Pressing this piece with a 3.5 x 0.5 mm screwdriver opens the spring clamp of an 800 V terminal, and it must keep the blade away from live metal. It slides 2.5 mm in a plastic channel of about 3.3 x 4.0 mm, one long side of which bulges inward by 0.45 mm, on a radius of about 2.9 mm, beside a round wire funnel; from the middle of its top, with x toward the funnel, a 45 degree stop in the channel runs from (2, -2.5) to (0.2, -4.3), a ledge at depth 6 has its edge at x = -0.1, and a wall stands at x = 0.45 below that. The spring waits just under depth 10.75, over an opening 2.8 mm wide in a copper bar whose top is at 11.75; its bend, live too, stands behind the stem, up to depth 6 and out to x = -1.7. Expect up to 25 N and 105 °C, V-0 for any plastic, and 4,000,000 pieces a year that get no hand finishing.

A push of 25 N through a slim stem at 105 °C calls for a stiff insulator: PBT-GF30 V0, injection moulded.

The head is 3.0 x 3.7 mm, with a hollow on the funnel side to clear the bulge. A groove 0.8 wide and 0.6 deep centres the blade. Below the head a 45 degree face meets the channel's stop after exactly 2.5 mm.

The stem then thins to 0.9 mm to flex while the barb passes the ledge. The barb catches by 0.4 mm and keeps the button from falling out, so it must move back by as much to get in. The button goes in before the spring, whose bend would stand in the stem's way. The head's play, 0.14 mm on each side over 3.7 mm of height, tilts it back by 0.14 + 0.28 x 2.3 / 3.7 = 0.31 mm. The stem must bend the other 0.09 mm, a strain of about 1.3%, where PBT-GF30 bears about 1.5% once. That is why the front of barb and toe stands at x = 0.3 and no nearer the wall: at 0.4 the stem would have to bend 0.19 mm, a strain of about 2.7%. The toe's rounding is 0.3 mm, as 0.35 mm would not fit on its short end. The toe is 2.2 mm wide, because at full stroke it dips 1.5 mm into the 2.8 mm opening, and its end is rounded where it rubs on the spring.

The mould parts along the stem, so the barb needs no slide, though the groove does. The gate lies in a recess 0.5 mm deep in one flank, where its stub cannot rub.

The model, in CadQuery:

```python
"""Button."""

import math

import cadquery as cq

DRAFT = 0.5
BUTTON_W = 3.7
HEAD_L, HOLLOW_R, HOLLOW_DEPTH, TOE_W = 3.0, 3.0, 0.45, 2.2
GROOVE_W, GROOVE_DEPTH, DISH_D = 0.8, 0.6, 1.7  # for a flat blade, 3.5 x 0.5
GATE_Z, GATE_RECESS, GATE_DEPTH = -2.3, 1.4, 0.5  # the gate's vestige stays below the sliding flank
STEM_BACK = -1.05
NECK = -0.15
BARB = 0.3  # further forward, the stem would be strained too far on its way past the ledge
STEM = [(-HEAD_L / 2, 0), (HEAD_L / 2, 0), (HEAD_L / 2, -0.5), (NECK, NECK - 2), (NECK, -6), (BARB, -6), (BARB, -8.4),
        (STEM_BACK, -8.4), (STEM_BACK, -4.3), (-HEAD_L / 2, -3.7)]
TOE = [(STEM_BACK, -8), (BARB, -8), (BARB, -10.75), (-0.2, -10.75), (STEM_BACK, -9.5)]
TOE_R = 0.3


def head_plan(play=0.0):
    """The button's head from above, hollow on the side of the funnel."""
    return (
        cq.Sketch()
        .rect(HEAD_L + 2 * play, BUTTON_W + 2 * play)
        .push([(HEAD_L / 2 - HOLLOW_DEPTH + HOLLOW_R, 0)])
        .circle(HOLLOW_R - play, mode="s")
        .reset()
        .vertices("<Y or >Y")
        .fillet(0.2 + play)
    )


head = cq.Workplane("XY").placeSketch(head_plan()).extrude(-10, taper=DRAFT)
toe = (
    cq.Workplane("XZ")
    .polyline(TOE).close()
    .extrude(TOE_W / 2, both=True)
    .faces("<Z").edges("|Y").fillet(TOE_R)
)

groove_slope = GROOVE_DEPTH / math.tan(math.radians(78))
groove = (
    cq.Workplane("XZ")
    .polyline([
        (-GROOVE_W / 2, 0),
        (GROOVE_W / 2, 0),
        (GROOVE_W / 2 - groove_slope, -GROOVE_DEPTH),
        (-GROOVE_W / 2 + groove_slope, -GROOVE_DEPTH),
    ])
    .close()
    .extrude(BUTTON_W, both=True)
)
dish = cq.Workplane(obj=cq.Solid.makeCone(
    DISH_D / 2, DISH_D / 2 - 0.25, GROOVE_DEPTH - 0.1, cq.Vector(0, 0, 0), cq.Vector(0, 0, -1)
))
gate = cq.Workplane("XY").box(HEAD_L, 2 * GATE_DEPTH, GATE_RECESS).translate((0, BUTTON_W / 2, GATE_Z))

button = (
    cq.Workplane("XZ")
    .polyline(STEM).close()
    .extrude(BUTTON_W / 2, both=True)
    .intersect(head)
    .faces(">Z").edges().fillet(0.1)
    .union(toe)
    .cut(groove)
    .cut(dish)
    .cut(gate)
)

result = button
```
